- The starboard one of two beams that run the length of a flooded, 700 kg towed sonar vehicle. One a year.
- Datum: centreline, skid soles, and the tow pivot (aft positive). The hull runs from −1,728 to 1,970.
- Frames sit on its top face, 120 up, most in notches from 94.4 to 155.6 off the centreline. One M10 each, 112 out, at −1,345, −1,070, −845, −350, −120, 135, 365, 640, 820, 1,540 and 1,700. End frames at −1,718 and 1,960: M8 at 108 and 132 out.
- Bottom face, 40 up: 17 M6 for the belly plate, 106 out, every 218 from −1,625; ten M8 for the skid, 137.5 out, every 392, centred on 95.
- Top: seven M6, 120 out: at −1,665, −1,465, 937 and 1,245 for two trays, at 1,320 and 1,480 for a zinc anode, 220 × 30, and at 1,858 for a cover.
- It stows three lead weights, 50 × 196 × 62, at −1,530, −1,208 and −958, each on two M8 120 apart.
- Hanging from the tow point bends it with 1.6 kN m.
- Seawater. The anodising bath takes 2 m.

The notches and the two faces leave room for a section 60 wide and 80 high, and the weights need an open side. A 6061-T6 channel with 10 mm walls gives both. Its mouth faces inboard, so the weights slide in and bolt against the outboard web.

At a frame's holes the section modulus is about 31,000 mm³, so 1.6 kN m gives about 50 MPa. That leaves ample room for a heaving ship.

The channel is sawn to 3,698 mm, then drilled and tapped in a jig. The frame bolts rise through the top flange from inside. Each has an access hole below it in the bottom flange, 17.5 mm for M10 and 14 mm for M8, through which bolt and key pass. The skid, belly plate and trays screw into threads tapped straight through the 10 mm flanges, so no loose nuts are needed inside.

At this length it can't be anodised, so it is painted. The seats of the anode and the rail bolts stay bare for contact.

The model, in FreeCAD:

```python
"""Starboard rail."""

import FreeCAD as App
import Part
from FreeCAD import Vector

X = Vector(1, 0, 0)
Z = Vector(0, 0, 1)
ENDS = (-1, 1)

CLEARANCE = {3: 3.4, 4: 4.5, 5: 5.5, 6: 6.6, 8: 9, 10: 11, 12: 13.5, 16: 17.5}
HULL_FRONT, HULL_AFT = -1728, 1970
RAIL_IN, RAIL_OUT, RAIL_BOTTOM, RAIL_TOP, RAIL_WALL = 95, 155, 40, 120, 10
RAIL_BOLT_X = 112
END_BOLT_X = (108, 132)
TRAY_SCREW_X = 120
FRAME_T = 20
BAND_STATIONS = (-1345, -845, -350, 135, 365, 820)
MAST_STATIONS = (-1070, -120, 640)
SADDLE_STATIONS = sorted((*BAND_STATIONS, *MAST_STATIONS))
END_STATIONS = (HULL_FRONT + FRAME_T / 2, HULL_AFT - FRAME_T / 2)
FIN_STATION = 1540
DRIVE_STATION = 1700
STATIONS = (*SADDLE_STATIONS, FIN_STATION, DRIVE_STATION)
SKID_W = 35
SKID_FRONT = -1745
SKID_LENGTH = 3680
SKID_SCREWS = 10
SKID_PITCH = 392
SKID_X = RAIL_OUT - SKID_W / 2
SKID_Y = SKID_FRONT + SKID_LENGTH / 2
BELLY_SCREW_X = 106
BELLY_SCREW_Y = [-1625 + 218 * k for k in range(17)]
ANODE_PITCH = DRIVE_STATION - FIN_STATION
RAIL_ANODE_Y = 1400
TRIM_Y = (-1530, -1208, -958)
TRIM_Z = 81
TRIM_PITCH = 120
NOSE_TRAY_FRONT = -1690
NOSE_TRAY_LENGTH = 250
TAIL_TRAY_FRONT = 912
TAIL_TRAY_LENGTH = 358
TRAY_MARGIN = 25
GUARD_SCREW_Y = 1858


def drilled(mouth, along, d, wall):
    """A cutter of diameter d through a wall, 1 mm proud on both sides."""
    return Part.makeCylinder(d / 2, wall + 2, Vector(*mouth) - along, along)


def block(x, y, z):
    return Part.makeBox(x[1] - x[0], y[1] - y[0], z[1] - z[0], Vector(x[0], y[0], z[0]))


TRAY_SCREW_Y = [front + y for front, length in ((NOSE_TRAY_FRONT, NOSE_TRAY_LENGTH), (TAIL_TRAY_FRONT, TAIL_TRAY_LENGTH)) for y in (TRAY_MARGIN, length - TRAY_MARGIN)]
SKID_SCREW_Y = [(k - (SKID_SCREWS - 1) / 2) * SKID_PITCH for k in range(SKID_SCREWS)]


def rail_holes():
    bolts = [*[(RAIL_BOLT_X, y, CLEARANCE[10], 17.5) for y in STATIONS], *[(x, y, 8.5, 14) for x in END_BOLT_X for y in END_STATIONS]]  # each goes in through the lower flange
    return [*[drilled((x, y, RAIL_TOP), -Z, d, RAIL_WALL) for x, y, d, _ in bolts],
            *[drilled((x, y, RAIL_BOTTOM), Z, access, RAIL_WALL) for x, y, _, access in bolts],
            *[drilled((RAIL_OUT, y + e * TRIM_PITCH / 2, TRIM_Z), -X, CLEARANCE[8], RAIL_WALL) for y in TRIM_Y for e in ENDS],
            *[drilled((SKID_X, SKID_Y + y, RAIL_BOTTOM), Z, 8, RAIL_WALL) for y in SKID_SCREW_Y],
            *[drilled((BELLY_SCREW_X, y, RAIL_BOTTOM), Z, 6, RAIL_WALL) for y in BELLY_SCREW_Y],
            *[drilled((TRAY_SCREW_X, y, RAIL_TOP), -Z, 6, RAIL_WALL) for y in (*TRAY_SCREW_Y, GUARD_SCREW_Y, RAIL_ANODE_Y - ANODE_PITCH / 2, RAIL_ANODE_Y + ANODE_PITCH / 2)]]


def make_port_rail():
    rail = block((RAIL_IN, RAIL_OUT), (HULL_FRONT, HULL_AFT), (RAIL_BOTTOM, RAIL_TOP))
    rail = rail.cut(block((RAIL_IN, RAIL_OUT - RAIL_WALL), (HULL_FRONT, HULL_AFT), (RAIL_BOTTOM + RAIL_WALL, RAIL_TOP - RAIL_WALL)))
    return rail.cut(rail_holes())


result = make_port_rail().mirror(Vector(0, 0, 0), X)
Part.show(result)
```
